Needed: the housing between a solenoid valve's block and its electric pilot operator. It guides pilot air to a piston that pushes the spool. Positions are from the centre of the block's end face, 27 x 40 mm, seen from outside.

- Piston: 9 mm long, 5 mm stroke, lip ring for a 24 mm bore. The 9 mm include a central boss on its outer end, 6 mm wide and 0.5 mm high, that lets air spread behind it. It pushes the spool, whose axis is 2.5 mm up, and may sit off that axis. The block's face stops it. A slot in that face, 3 mm wide and 1 mm deep, runs from 5 mm below the centre to the lower edge and vents the piston's spool side.
- Supply, 3 to 8 bar: from the block 16.5 mm up, through an O-ring 2.5 x 1 mm that needs a flat face.
- Operator: on the centre, thread M12 x 0.75, 4 mm long, shoulder on the outer face. Its 7 mm rubber-faced plunger shuts the supply 5 mm inside that face and lifts 1 mm. When shut, it vents the piston through its tube.
- Block threads: M3, 6 mm deep, at 9.5 left, 15.5 up and 9.5 right, 15.5 down.
- The right edge is flush with a mounting pad; nothing may project there.
- Rain outside. 2,000 a year.

All passages are straight drillings, so the housing is milled from 6061-T6 flat bar, then anodised and painted outside.

The piston's bore is 14 mm deep: 9 mm of piston and 5 mm of stroke. It is centred 1.5 mm up. Its widened mouth then ends 14 mm up, just below the O-ring at 14.25; on the spool's axis it would reach 15 and cut under the seal. The side walls are 1.5 mm, with 0.8 × 12 / 1.5 = 6.4 MPa of hoop stress at 8 bar.

Supply runs in through a 2 mm hole and down a 2.5 mm cross drilling, plugged at the top, to a raised nozzle under the plunger. The nozzle's 1.6 mm tip keeps the air's push on the plunger to 0.8 × 2 = 1.6 N. A separate 1.5 mm hole links the plunger's room to the piston, for filling and venting. Pilot air at up to 8 bar fills the room behind the operator's thread, and would leak along a dry thread and out under the shoulder. So the thread is set in anaerobic thread sealant. Its innermost turn stays bare, to keep sealant off the nozzle; of 4 / 0.75 = 5.3 turns, 4.3 are sealed. Anodised aluminium slows the cure, so an activator goes on first.

The cross drilling has 1.25 mm of metal on each side. With the 1 mm nozzle and 5 mm to the plunger's seat, the length comes to 25 mm. Counterbores 5.2 mm deep let M3 x 25 screws reach 5.2 mm into the block.

The model, in CadQuery:

```python
"""Pilot housing."""

from math import radians, tan
import cadquery as cq

RAMP = 30  # the angle at which a bore's mouth widens for a seal
BLOCK_W = 27
BLOCK_H = 40
PILOT_L = 25
PILOT_D = 24
PILOT_Z = 1.5
PILOT_DEPTH = 14
GALLERY_Z = 16.5
RISER_X = 16.5
OPERATOR_X = 20
BLOCK_SCREWS = [(-9.5, 15.5), (9.5, -15.5)]
SMALL_LEAD_IN = 0.5
NOZZLE_D = 1.6
NOZZLE_H = 1
POCKET_D = 11.25
SUNK = 3.2  # room for a screw's head; the counterbores go 2 mm deeper than this


def hole(d, plane, at, depth):
    return cq.Workplane(plane, origin=at).circle(d / 2).extrude(depth)


def cone(d, at, length, draft):
    """A cone along z that narrows from d, by draft degrees on each side."""
    return cq.Workplane(
        obj=cq.Solid.makeCone(d / 2, d / 2 - length * tan(radians(draft)), length, cq.Vector(*at), cq.Vector(0, 0, 1))
    )


def end_block(length, sunk):
    """A cover along z with two sunk screws."""
    return (
        cq.Workplane("XY")
        .box(BLOCK_W, BLOCK_H, length, centered=(True, True, False))
        .faces(">Z")
        .workplane(origin=(0, 0, length))
        .pushPoints(BLOCK_SCREWS)
        .cboreHole(3.4, 6, sunk)
    )


floor = OPERATOR_X - NOZZLE_H

housing = (
    end_block(PILOT_L, SUNK + 2)
    .cut(hole(PILOT_D, "XY", (0, PILOT_Z, 0), PILOT_DEPTH))
    .cut(cone(PILOT_D + 2 * SMALL_LEAD_IN, (0, PILOT_Z, 0), 3 * SMALL_LEAD_IN, RAMP))
    .cut(hole(2, "XY", (0, GALLERY_Z, 0), RISER_X))
    .cut(hole(2.5, "XZ", (0, BLOCK_H / 2, RISER_X), BLOCK_H / 2 + 1))
    .cut(hole(2.98, "XZ", (0, BLOCK_H / 2, RISER_X), 2.5))
    .cut(hole(12, "XY", (0, 0, PILOT_L), -4))  # the operator's thread, set in anaerobic sealant
    .cut(hole(POCKET_D, "XY", (0, 0, floor), PILOT_L))
    .union(cone(NOZZLE_D + 2 * NOZZLE_H, (0, 0, floor), NOZZLE_H, 45))  # the plunger's rubber insert seals on this nozzle
    .cut(hole(1.2, "XY", (0, 0, OPERATOR_X), RISER_X - OPERATOR_X))
    .cut(hole(1.5, "XY", (0, -4.5, floor), -6))
)

result = housing
```
